Design one cap that serves five bearing seats on a wire EDM. That makes 250 a year.

Every seat holds bearings of 47 mm outside diameter and has four M4 threads on a 57 mm circle. Heights count from the bearing's end face.

- Two seats hold the thrust pairs of the feed screws. The outer rings stand 0.5 mm proud of the housing and must be clamped. A seal of 26 x 38 x 7 mm runs on the shaft. Thrust on the cap reaches 6800 N.
- Two seats hold the screws' tail bearings, flush with the housing, with a seal of 20 x 38 x 7 mm. These bearings must float: a warm screw grows toward the cap, and the longer one is held 1320 mm away.
- One seat holds the lift screw's bearing, also flush. A pulley hub of 27 mm diameter turns inside the cap without a seal, and the pulley's flange, 68.5 mm across, starts at 11 mm. A circle of 76 mm is free there.

The air is damp.

The lift seat sets the height and the seals set the bore. A plain turned ring of mild steel, zinc plated, then suits all five places, at the two tails with a shim under it.

It is 68 mm in diameter and 10 mm thick, which leaves 1 mm under the pulley's flange. Screw heads on top would hit that flange, so they are sunk 5 mm; an M4 head is 4 mm high.

The 38 mm bore goes right through. It seats either seal over its full 7 mm and leaves 5.5 mm round the pulley's hub. A sharp outer edge would shave the seal as it is pressed in, so the bore opens with a lead-in 1 mm deep at 20 degrees. That leaves 9 mm of straight bore for the seal's 7 mm. What remains against the bearing is a flat rim from 38 to 47 mm, which presses on the outer ring only. The underside has no spigot, because no ring lies below its housing's face.

At the tails, though, the bare rim would touch the ring and leave it no room to float. A screw 10 K warmer than the bed grows by 1320 x 0.0000115 x 10 = 0.15 mm. Each tail cap therefore gets a stainless steel shim 0.5 mm thick under it, 48 mm inside and 68 mm outside, with holes for the four screws. The ring then has 0.5 mm to move in, 0.35 mm more than that growth takes. The thrust pairs get none, since it would take away their clamping.

Thrust loads the four screws with 6800 / (4 x 8.8) = 193 N/mm², which ordinary M4 cap screws carry.

CAD program (CadQuery, mm):

```python
"""Bearing cap. At the two tails a shim 0.5 thick goes under it."""

import cadquery as cq

CAP_D = 68
CAP_T = 10
CAP_CIRCLE = 57
SHAFT_SEAL = (26, 38, 7)
LEAD_IN = (0.73, 40)  # for the seal, 1 deep: added diameter, cone angle
CLEARANCE = {3: 3.4, 4: 4.5, 5: 5.5, 6: 6.6, 8: 9, 10: 11, 12: 13.5, 16: 17.5}
COUNTERBORE = {3: 6.5, 4: 8, 5: 10, 6: 11, 8: 15, 10: 18, 12: 20}

result = (
    cq.Workplane("XY")
    .circle(CAP_D / 2)
    .extrude(CAP_T)
    .edges("%CIRCLE")
    .chamfer(1)
    .faces(">Z")
    .workplane(origin=(0, 0, CAP_T))
    .cskHole(SHAFT_SEAL[1], SHAFT_SEAL[1] + LEAD_IN[0], LEAD_IN[1])
    .faces(">Z")
    .workplane(origin=(0, 0, CAP_T))
    .polarArray(CAP_CIRCLE / 2, 45, 360, 4)
    .cboreHole(CLEARANCE[4], COUNTERBORE[4], CAP_T - 5)
)
```
